In the base of a desktop robot arm, this piece ties three leg heads together and carries the turning axis's homing switch, its end stop and a hose union; 100 are needed a year. From the vertical axis and the plane of the leg heads, each leg has two M3 screws 30 mm out, 12 mm either side of 0°, 80° and 240°, and a 22 mm bearing flange hangs in the centre. A 42 mm square motor, sliding 0.8 mm in and 1.1 mm out, passes down at 160°, 38.3 mm out; in axes turned to that line, the M6 union stands at (71, −12) and two M3 screws to a board holder at (48, −27) and (65, −27), while in the unturned axes the switch, with M2 screws 6.5 mm apart, is centred at (26, −39.5), 19.5 mm up, and a flag 25 to 27.5 mm up must stop at y = −33.3, x = 29 to 33, with 50 N.

The levels are simple but the outline isn't, so I print it flat in PETG with its post up. A 6 mm plate joins the six leg screws. It leaves the motor's place open and passes it on one side only, as a tongue that starts 2.1 mm from the motor and carries the union and the holder's screws. A 24 mm hole clears the bearing flange.

The switch sits on a post 6 mm thick and 12 mm deep. The flag's 50 N acts about 20 mm above the plate, so the root sees 50 × 20 / 144 mm³ = 7 MPa. That pulls the layers apart, but PETG stands it, and a gusset stiffens the foot. A pad on the post reaches to y = −33.3, so the flag lands there and not on the switch. The switch's holes are slots of 1.2 mm travel, to set it to trip first. The other front corner stays bare. The turning axis has only this one switch, and the stop at the far end of its swing is on another piece, so a second post there, 6 × 12 mm and 20 mm high, would have nothing to carry.

The part in CadQuery (millimetres):

```python
"""Base plate. Ties the legs' heads, and carries the base switch with its stop, and the hose union."""

import math
import cadquery as cq

M2_HOLE = 2.3
M3_HOLE = 3.4
M6_HOLE = 6.4
LEAD = 0.4                                  # lead-in of seats and bores
BEARINGS = {    # bore, inner ring, outside, width, flange diameter, flange thickness
    "F686": (6, 8.2, 13, 5, 15, 1.1),
    "F624": (4, 6.9, 13, 5, 15, 1),
    "F626": (6, 9.5, 19, 6, 22, 1.5),
}
CENTRE_FLANGE_D = BEARINGS["F626"][4]
MOTOR_W = 42
BOOT_L = 1.5
TENSION = 1.5
CENTRES = 38.32                             # from the vertical axis to the motor's, set by the belt between them
SWITCH_W = 5.8
SWITCH_HOLES = 6.5
SWITCH_SLIDE = 1.2                          # toward its flag: each switch is set to trip before the flag meets its stop
LEG_ANGLES, MOTOR_ANGLE = (0, 80, 240), 160     # the motor hangs in the widest gap
LEG_OUT = 35
LEG_SCREW = (30, 12)
PLATE_Z, PLATE_T = 41, 6
PLATE_FRONT, PLATE_LEFT = -47, -15
POST_T, POST_W, POST_TOP = 6, 12, 71
BASE_SWITCH = (LEG_OUT - POST_T - SWITCH_W / 2, -39.5, 60.5)
FLAG_FACE = BASE_SWITCH[1] + 6.2            # where the base flag meets its stop: the switch has tripped, and its lever is 0.4 short of home
UNION_AT = (71, -12)
TONGUE_IN, TONGUE_SIDE, TONGUE_END = MOTOR_W / 2 + TENSION + 0.6, 31, 80    # the plate's tongue beside the base motor
SHELF_SCREWS = [(x, -27) for x in (48, 65)]                 # tie the motor's shelf, the tongue and the holder together
FLOOR_Z = 68.5


def polar(r, angle):
    return r * math.cos(math.radians(angle)), r * math.sin(math.radians(angle))


def turned(points, angle):
    c, s = polar(1, angle)
    return [(x * c - y * s, x * s + y * c) for x, y in points]


def prism(points, depth, plane="XY", origin=(0, 0, 0)):
    return cq.Workplane(plane, origin=origin).polyline(points).close().extrude(depth)


def switch_slots(plane, depth):
    """For a switch's two screws, which lie along X; it slides toward +Y."""
    return (
        cq.Workplane(plane)
        .center(0, SWITCH_SLIDE / 2)
        .rarray(SWITCH_HOLES, 1, 2, 1)
        .slot2D(SWITCH_SLIDE + M2_HOLE, M2_HOLE, 90)
        .extrude(depth)
    )


def at_legs(x, y):
    return [p for a in LEG_ANGLES for p in turned([(x, -y), (x, y)], a)]


gap, back, beyond = TONGUE_IN, CENTRES - MOTOR_W / 2 - 1, CENTRES + MOTOR_W / 2 + BOOT_L + 0.6
outline = [
    (PLATE_LEFT, PLATE_FRONT), (LEG_OUT, PLATE_FRONT), (LEG_OUT, 19),
    *turned([(LEG_OUT, -18), (LEG_OUT, 18)], LEG_ANGLES[1]),
    *turned([(27, -TONGUE_SIDE), (TONGUE_END, -TONGUE_SIDE), (TONGUE_END, UNION_AT[1] + 7), (beyond + 3, UNION_AT[1] + 7),
             (beyond, UNION_AT[1] + 4), (beyond, -gap), (back + 3, -gap), (back, 3 - gap), (back, gap - 3), (back + 3, gap), (22, gap)], MOTOR_ANGLE),
    *turned([(LEG_OUT, -18), (LEG_OUT, 3)], LEG_ANGLES[2]),
]
tongue_end = cq.selectors.DirectionMinMaxSelector(cq.Vector(*polar(1, MOTOR_ANGLE), 0), True)
plate = prism(outline, PLATE_T).edges("|Z").edges(tongue_end).fillet(2)

top = cq.Workplane("XY", origin=(0, 0, PLATE_T))
plate = (
    plate.copyWorkplane(top)
    .pushPoints([(0, 0)])
    .hole(CENTRE_FLANGE_D + 2)              # round the bearing's flange
    .edges("%CIRCLE")
    .edges(cq.selectors.RadiusNthSelector(-1))
    .chamfer(LEAD)
)
plate = (
    plate.copyWorkplane(top)
    .pushPoints(at_legs(*LEG_SCREW) + turned(SHELF_SCREWS, MOTOR_ANGLE))
    .hole(M3_HOLE)
)
plate = (
    plate.copyWorkplane(top)
    .pushPoints(turned([UNION_AT], MOTOR_ANGLE))
    .cskHole(M6_HOLE, M6_HOLE + 2 * LEAD, 90)
)

root = LEG_OUT - POST_T
front, high = PLATE_FRONT, POST_TOP - PLATE_Z           # the bevel clears motor leads that swing round with the arm
post = prism([(front, PLATE_T), (front + POST_W, PLATE_T), (front + POST_W, high), (front + 2, high), (front, high - 2)],
             POST_T, "YZ", (root, 0, 0))
gusset = prism([(root, PLATE_T), (root - 5, PLATE_T), (root, PLATE_T + 6)],
               POST_W - 2, "XZ", (0, front + POST_W - 1, 0))
rear, high = PLATE_FRONT + POST_W, FLOOR_Z - PLATE_Z    # the flag lands on this pad, not on the switch
pad = prism([(rear, high), (FLAG_FACE, high), (FLAG_FACE, high - 3), (rear, high - 5)],
            POST_T, "YZ", (root, 0, 0))
corner = prism([(LEG_OUT - 1, PLATE_FRONT), (LEG_OUT, PLATE_FRONT), (LEG_OUT, PLATE_FRONT + 1)], POST_TOP)
switch_plane = cq.Plane((root, BASE_SWITCH[1], BASE_SWITCH[2] - PLATE_Z), (0, 0, -1), (1, 0, 0))

result = (
    plate.union(post)
    .union(gusset)
    .union(pad)
    .cut(corner)
    .cut(switch_slots(switch_plane, POST_T))
)
```
